- The deck of a small quadcopter: a battery lies on it and a camera mount sits at its nose. Datum: frame centre, y aft.
- It rests on eight posts with M3 threads at (±15.5, -59), (±10, -33), (±10, 34) and (±10, 83.5). The front four also hold the camera mount, which lies flat on the deck back to y = -28.6.
- Two camera cheeks below have M2 threads at (±12.1, -66.5), under the mount.
- The battery lies behind the mount, on a 2 mm rubber pad that is glued to the deck and has the same truss windows, and presses with 20 N at full throttle; the mount adds 12.8 N. Nothing may stick up under either.
- Battery straps, 20 mm wide, go round the deck at y = 0, through slots in side covers that end 18.2 mm from the centre line.
- An XT60 plug must pass through from below.
- 20,000 a year, from sheet; carbon and glass-epoxy can't be cut here.

A deck that must be flat on top and light in between is a routed plate with windows. Phenolic laminate is the sheet at hand, but the plate is sized for carbon fibre and epoxy sheet, with 600 MPa and 60 GPa; phenolic has some 120 MPa and 7 GPa. It will do for trial assembly only. So the decks for sale are bought in, with their sinks and chamfers, cut from 2.5 mm carbon fibre and epoxy sheet.

The four rear M3 screws lie under or near the battery, so they are countersunk. Their 90° sinks are 1.8 mm deep, which leaves 0.7 mm of straight hole in a 2.5 mm plate. The two M2 screws are sunk as well, since the camera mount covers them. The front four holes stay plain, because their screws have their heads on the mount.

The sides draw in to about 15 mm from the centre line at y = 0. That leaves some 3 mm to the outer end of the covers' slots for the straps.

Triangular windows round two crossings, at y = 0 and 58.5, turn the middle into a truss between the posts. A larger window behind y = 16, about 22 mm at its widest, passes the battery plug. The upper outer edge has a 0.3 mm chamfer, where fingers rub. The straps bend round the lower edge, which could cut them if it were square, so it has the same 0.3 mm chamfer. Only the sides from y = -12 to 12 need it, but the outline has no sharp corner to end it at, so it runs all the way round.

CAD program (FreeCAD, mm):

```python
"""Top plate."""

import math

import FreeCAD as App
import Part
from FreeCAD import Vector

TOP_T = 2.5  # carbon fibre and epoxy sheet, bought in ready cut
M2_CLEAR, M3_CLEAR = 2.2, 3.2
SINK_D, SMALL_SINK_D = 6.8, 4.5  # ISO 10642 M3 and M2
EDGE = 0.3
NOSE_POST, FRONT_POST, REAR_POST, TAIL_POST = (15.5, -59), (10, -33), (10, 34), (10, 83.5)
DECK_NOSE = [(6, -66, 1.5), (9.6, -72.4, 1.8), (13.8, -72, 1.8), (20, -58.8, 3.5), (15.4, -51.5, 8), (14.8, -40, 15)]
DECK_SIDE = [(14.6, -6, 120), (15.4, 12, 60), (18.8, 29, 8), (14.8, 37.5, 10), (14.8, 72.5, 3)]
TOP_PLATE = [*DECK_NOSE, (18.6, -29, 6), *DECK_SIDE, (17.2, 77, 2), (13, 89, 3), (7, 89, 3), (5.4, 84, 3), (7.2, 79, 3), (4.5, 74.2, 2)]
TRUSS_FRONT, TRUSS_REAR, TRUSS_HOLE = 0, 58.5, 3.5
TRUSS_SIDE = [(4.5, 0, 3), (11, 17.5, 0.85), (11, -17.5, 0.85)]
TRUSS_HUB_SIDE = [(11, 17.5, 0.85), (11, -17.5, 0.85), (4.3, -3.6, 0.85), (6.4, 0, 5), (4.3, 3.6, 0.85)]  # the rear cross has a round hub
TRUSS_END = [(0, 4.5, 1.2), (5.8, 13.5, 1.2), (0, 15.2, 9)]
TRUSS_LONG_END = [(0, -4.5, 1.2), (7.6, -16, 1.2)]
TRUSS_SHORT_END = [(0, 4.5, 1.2), (5.6, 12.6, 1.2)]
STRAP_WINDOW = [(5.5, -39, 2), (5.5, -29.5, 2), (10.4, -26.5, 2), (10.4, -19, 2), (0, -17.2, 30)]
LEAD_WINDOW = [(0, 18, 12), (7.5, 16.2, 2), (11, 21, 2), (10.5, 25, 2), (5.5, 29, 3), (5.5, 38.5, 2)]  # passes an XT60 plug
CAMERA_W = 19  # 19 mm micro camera with M2 side screws
CHEEK_T = 4
FLANGE_T = 0.6
CHEEK_X = CAMERA_W / 2 + FLANGE_T
CHEEK_BOLT = (CHEEK_X + CHEEK_T / 2, -66.5)  # M2, from this plate into the cheek's edge


def both(*points):
    """Each point and its mirror image on the right side."""
    return [(side * x, y) for x, y in points for side in (1, -1)]


def across_y(half):
    """The corners of an outline that is symmetric about the y axis, from its +x half."""
    return [*half, *[(-x, y, r) for x, y, r in reversed(half) if x]]


def moved(corners, dy=0, sx=1, sy=1):
    return [(sx * x, sy * y + dy, r) for x, y, r in corners]


def outline(corners):
    """A face from corners (x, y, radius)."""
    points = [Vector(x, y, 0) for x, y, radius in corners]
    arcs = []
    for i, (x, y, radius) in enumerate(corners):
        corner = points[i]
        back = (points[i - 1] - corner).normalize()
        ahead = (points[(i + 1) % len(points)] - corner).normalize()
        half_angle = back.getAngle(ahead) / 2
        length = radius / math.tan(half_angle)
        middle = corner + (back + ahead).normalize() * (radius / math.sin(half_angle) - radius)
        arcs.append((corner + back * length, middle, corner + ahead * length))
    edges = []
    for i, (start, middle, end) in enumerate(arcs):
        edges.append(Part.Arc(start, middle, end).toShape())
        edges.append(Part.LineSegment(end, arcs[(i + 1) % len(arcs)][0]).toShape())
    return Part.Face(Part.Wire(edges))


POSTS = both(NOSE_POST, FRONT_POST, REAR_POST, TAIL_POST)
TRUSS_WINDOWS = [*[moved(window, y, sx=side) for window, y in ((TRUSS_SIDE, TRUSS_FRONT), (TRUSS_HUB_SIDE, TRUSS_REAR)) for side in (1, -1)],  # shared by the top plate and the battery pad
                 *[across_y(moved(TRUSS_END, TRUSS_FRONT, sy=way)) for way in (1, -1)], across_y(moved(TRUSS_LONG_END, TRUSS_REAR))]


def sheet(corners):
    """An outline through the thickness of the plate."""
    return outline(corners).extrude(Vector(0, 0, TOP_T))


def hole(x, y, diameter):
    return Part.makeCylinder(diameter / 2, TOP_T, Vector(x, y, 0))


def sink(x, y, diameter):
    """A 90 degree countersink from the upper face."""
    return Part.makeCone(0, diameter / 2, diameter / 2, Vector(x, y, TOP_T - diameter / 2))


def truss():
    return [sheet(window) for window in TRUSS_WINDOWS] + [hole(0, y, TRUSS_HOLE) for y in (TRUSS_FRONT, TRUSS_REAR)]


plate = sheet(across_y(TOP_PLATE))
rims = [e for e in plate.Edges if abs(e.CenterOfMass.z - TOP_T / 2) > TOP_T / 2 - 0.01]
plate = plate.makeChamfer(EDGE, rims)  # the straps bend round the lower edge

windows = [sheet(across_y(window)) for window in (STRAP_WINDOW, LEAD_WINDOW, moved(TRUSS_SHORT_END, TRUSS_REAR))]
holes = [hole(x, y, M3_CLEAR) for x, y in POSTS] + [hole(x, y, M2_CLEAR) for x, y in both(CHEEK_BOLT)]
plate = plate.cut(truss() + windows + holes)

sinks = [sink(x, y, SINK_D) for x, y in both(REAR_POST, TAIL_POST)]
sinks += [sink(x, y, SMALL_SINK_D) for x, y in both(CHEEK_BOLT)]
result = plate.cut(sinks)
Part.show(result)
```
